This member joins the two legs of a measuring bridge and guides a 50 kg carriage on air pads. Datum: left end, lower front edge; x along, y back, in mm.

1. End plates close it at x 0 and 1,510.
2. The legs, 1,250 apart, bolt to its level underside: M8 at x 25, 148, 1,188 and 1,496, y 140 and 370. Pins of 6 at (25, 210), (148, 335), (1,188, 210), (1,496, 335), the last two within 0.05.
3. Pads 64 wide run on the underside at y 65, on a front face leaning back 45° at 100 up the slope (and one of 60 at 360), and on a rear face rising at 70° from y 410, 49 below the ridge.
4. Pad forces: 860 N, 1,400 N and 1,050 N.
5. Sag under the carriage: below 5 µm.
6. Cables and air tubes enter from below at (92, 230) and (1,420, 230), through holes of 20 and 50 in the legs' top plates.
7. 150 a year, at 18 to 22 °C.
8. Two brackets that stop the carriage screw to the front face, 235 up the slope: M5 at x 17, 35, 1,462 and 1,480.

The three tracks already draw a triangle, 410 mm deep and 300 mm high, constant over its length. That calls for an extrusion in 6061-T6, though it needs a press that takes a 450 mm circle.

With 10 mm walls the second moment is about 1.1 × 10⁸ mm⁴. At mid-span, 490 N over 1,250 mm bends it about 2.6 µm. On so short and deep a beam shear counts too: with some 3,900 mm² of wall working, it adds about 1.5 µm. The sag is then about 4.1 µm, within the limit but with less than 1 µm to spare. Three webs 6 mm thick tie the walls together so that pad forces do not dish them. Each web carries a screw port, which gives three M8 threads at each end for the end plates.

Only the tracks need to be straight. Between them, fields on the front and rear faces lie 2 mm lower, so grinding and lapping touch narrow strips. The tracks are milled, ground, hard-anodised and lapped, and a 1 mm chamfer at the left end leads the pads on.

The sharp lower front edge is cut back 16 mm. The cable holes match those in the plates below, 20 and 50 mm.

The part in build123d (millimetres):

```python
"""Beam.

x starts 40 to the right of the left end, which is the brief's datum; y and z start at the lower front edge, before it is cut back.
The ys listed for screws, dowels and ducts are the machine's, 1480 more than the brief's.
"""

from math import cos, radians, sin
from build123d import *

PLATE = 10
DOWELS = {6: (20, 12), 4: (16, 8), 3: (10, 6)}  # ISO 2338 m6: length, and how much of it is pressed in
DOWEL_PRESS, DOWEL_SLIP = -0.01, 0.02  # reamed holes: the piece that keeps the pin, and the one that comes off it
STROKES = (-445, 455), (-1160, 340), (-524, 176)  # 900 x 1500 x 700 for measuring
OVERTRAVEL = (30, 82, 16)
X_RANGE, Y_RANGE, Z_RANGE = ((low - over, high + over) for (low, high), over in zip(STROKES, OVERTRAVEL))
LEAD_IN = 1
STOP_SCREWS = (-22, -40)
BUFFER_L = 30
LEG_TOP = 1775
HEAD_PLATE_T = 15
LEFT_BEAM_SCREWS, RIGHT_BEAM_SCREWS, BEAM_SCREW_YS = (-15, 108), (1148, 1456), (1620, 1850)
BEAM_DOWEL_YS = (1690, 1815)
LEFT_DUCT, RIGHT_DUCT, DUCT_Y = (52, 20), (1380, 50), 1710  # x, diameter
BEAM_Y, BEAM_Z, BEAM_X = 1480, LEG_TOP + HEAD_PLATE_T, (-40, 1470)
BEAM = Pos(0, BEAM_Y, BEAM_Z)
SLANT, REAR_SLANT = 45, 70
BEAM_BASE, BEAM_WALL, BEAM_WEB, BEAM_CORNER, BEAM_RELIEF = 410, 10, 6, 16, (150, 320, 2)
BEAM_FRONT = BEAM_BASE * sin(radians(REAR_SLANT)) / sin(radians(SLANT + REAR_SLANT))
BEAM_WEBS = [((170, 0), (124, 124), 0.75), ((290, 0), (370, 110), 0.5), ((219, 219), (341, 188), 0.75)]
X_STOP_U = 235
RAM_X = 645
SADDLE_X = (-113, 230)
DOWN = (Align.CENTER, Align.CENTER, Align.MAX)
CUT = Mode.SUBTRACT
WAYS = {"+X": (1, 0, 0), "-X": (-1, 0, 0), "+Y": (0, 1, 0), "-Y": (0, -1, 0), "+Z": (0, 0, 1), "-Z": (0, 0, -1)}
FLIP = Rot(180, 0, 0)
FAR = 3000


def grid(firsts, seconds):
    return [(a, b) for a in firsts for b in seconds]


def frame(origin, z, x):
    """A place by its origin and the ways of its z and x."""
    return Plane(origin=origin, z_dir=WAYS.get(z, z), x_dir=WAYS.get(x, x)).location


def on(way, level, points):
    """Places on the face that looks along `way`; each point gives the other two coordinates."""
    k = "XYZ".index(way[1])
    return [frame((*p[:k], level, *p[k:]), way, "+X" if k else "+Y") for p in points]


def at(base, spots, lift=0):
    """Places given from `base`, lifted along their own z."""
    return [base * spot * Pos(0, 0, lift) for spot in spots]


def to_beam(u, n):
    """From up the slope and out of it, to back and up."""
    a = radians(SLANT)
    return u * cos(a) - n * sin(a), u * sin(a) + n * cos(a)


def step(point, angle, length):
    return point[0] + length * cos(radians(angle)), point[1] + length * sin(radians(angle))


def beside(points, distance, closed=False):
    """The line that runs at `distance` to the right of the points."""
    line = [Vector(*p[:2]) for p in points]
    rights = [(b - a).normalized().cross(Vector(0, 0, 1)) for a, b in zip(line, line[1:] + line[:closed])]
    pairs = zip([rights[-1 if closed else 0]] + rights, rights + rights[-1:])
    return [tuple(p + (a + b) * distance / (1 + a.dot(b)))[:2] for p, (a, b) in zip(line, pairs)]


class Outline(BaseSketchObject):
    """A polygon; a third number rounds that corner, and `radius` rounds the others."""

    def __init__(self, points, radius=0, mode=Mode.ADD):
        if sum(a[0] * b[1] - a[1] * b[0] for a, b in zip(points, points[1:] + points[:1])) < 0:
            points = points[::-1]
        face = Face(Wire.make_polygon([p[:2] for p in points]))
        for p in points:
            r = p[2] if len(p) == 3 else radius
            if r:
                face = face.fillet_2d(r, [face.vertices().sort_by_distance((*p[:2], 0))[0]])
        super().__init__(face, mode=mode)


def drill(d, depth, spots):
    with Locations(*spots):
        Cylinder(d / 2, depth, align=DOWN, mode=CUT)


def drill_point(d, depth, spots):
    with Locations(*[spot * Pos(0, 0, -depth) for spot in spots]):
        Cone(0, d / 2, 0.3 * d, align=DOWN, mode=CUT)


def dowel_holes(d, spots, pressed, through=0):
    """The places lie in the joint's face, their z out of the piece that keeps the pins."""
    length, held = DOWELS[d]
    fit, depth, mouths = (DOWEL_PRESS, held + 1, spots) if pressed else (DOWEL_SLIP, length - held + 1, [spot * FLIP for spot in spots])
    drill(d + fit, through or depth, mouths)
    if not through:
        drill_point(d - 0.2, depth, mouths)


def lead_in(spots, half=FAR):
    """Chamfers the end of a track; each place lies on that edge, with z out of the track and x along it."""
    for spot in spots:
        with BuildSketch(Plane(spot * Plane.XZ.location)) as section:
            Outline([(-1, -LEAD_IN - 1), (LEAD_IN + 1, 1), (-1, 1)])
        extrude(section.sketch, half, both=True, mode=CUT)


CHEEK_XS = (SADDLE_X[0] - PLATE, SADDLE_X[1] + PLATE)
X_STOPS = [frame((RAM_X + X_RANGE[0] + CHEEK_XS[0] - BUFFER_L, X_STOP_U, -BEAM_RELIEF[2]), "+Z", "+X"),
           frame((RAM_X + X_RANGE[1] + CHEEK_XS[1] + BUFFER_L, X_STOP_U, -BEAM_RELIEF[2]), "+Z", "-X")]
STOP_HOLES = on("+Z", 0, grid(STOP_SCREWS, [0]))


def each(bases, spots, lift=0):
    return [spot for base in bases for spot in at(base, spots, lift)]


def beam_dowels(xs):
    return on("+Z", BEAM_Z, zip(xs, BEAM_DOWEL_YS))


BEAM_L = BEAM_X[1] - BEAM_X[0]
BEAM_TRIANGLE = [(0, 0), to_beam(BEAM_FRONT, 0), (BEAM_BASE, 0)]
BEAM_PORTS = [(round(a[0] + share * (b[0] - a[0])), round(a[1] + share * (b[1] - a[1]))) for a, b, share in BEAM_WEBS]
TO_SLOPE = Rot(SLANT, 0, 0)
BEAM_TRACKS = [frame((BEAM_X[0], y, 0), (0, *step((0, 0), angle, 1)), "+X") for y, angle in ((0, -90), (0, 90 + SLANT), (BEAM_BASE, 90 - REAR_SLANT))]


def beam_ends(points):
    return on("-X", BEAM_X[0], points) + on("+X", BEAM_X[1], points)


first, last, depth = BEAM_RELIEF
apex = BEAM_TRIANGLE[1]
rear = [step(apex, -REAR_SLANT, d) for d in (110, 280)]
with BuildPart() as beam:
    with BuildSketch(Plane.YZ.offset(BEAM_X[0])):
        Outline([(BEAM_CORNER, 0, 2), (BEAM_CORNER, BEAM_CORNER, 2), (*apex, 8), (BEAM_BASE, 0, 8)])
        for a, b in ((to_beam(first, 0), to_beam(last, 0)), rear):  # the tracks stand proud of these fields
            (c, d), (e, f) = beside([a, b], depth), beside([a, b], -depth)
            Outline([c, d, f, e], depth * 0.9, mode=CUT)
        with BuildSketch(mode=CUT) as cells:
            Outline(beside(BEAM_TRIANGLE, BEAM_WALL, True))
            for a, b, _ in BEAM_WEBS:
                Outline(beside([a, b], BEAM_WEB / 2) + beside([b, a], BEAM_WEB / 2), mode=CUT)
            with Locations(*BEAM_PORTS):
                Circle(10, mode=CUT)
            fillet(cells.vertices(), 3)
        with Locations(*BEAM_PORTS):
            Circle(3.4, mode=CUT)
    extrude(amount=BEAM_L)
    lead_in(BEAM_TRACKS)
    drill(8, 22, beam_ends(BEAM_PORTS))
    dowel_holes(6, at(BEAM.inverse(), beam_dowels(LEFT_BEAM_SCREWS) + beam_dowels(RIGHT_BEAM_SCREWS)), False, BEAM_WALL)
    drill(8, BEAM_WALL, on("-Z", 0, grid(LEFT_BEAM_SCREWS + RIGHT_BEAM_SCREWS, [y - BEAM_Y for y in BEAM_SCREW_YS])))
    for x, d in (LEFT_DUCT, RIGHT_DUCT):
        drill(d, BEAM_WALL, on("-Z", 0, [(x, DUCT_Y - BEAM_Y)]))
    drill(5, BEAM_WALL - depth, at(TO_SLOPE, each(X_STOPS, STOP_HOLES)))

result = beam.part
```
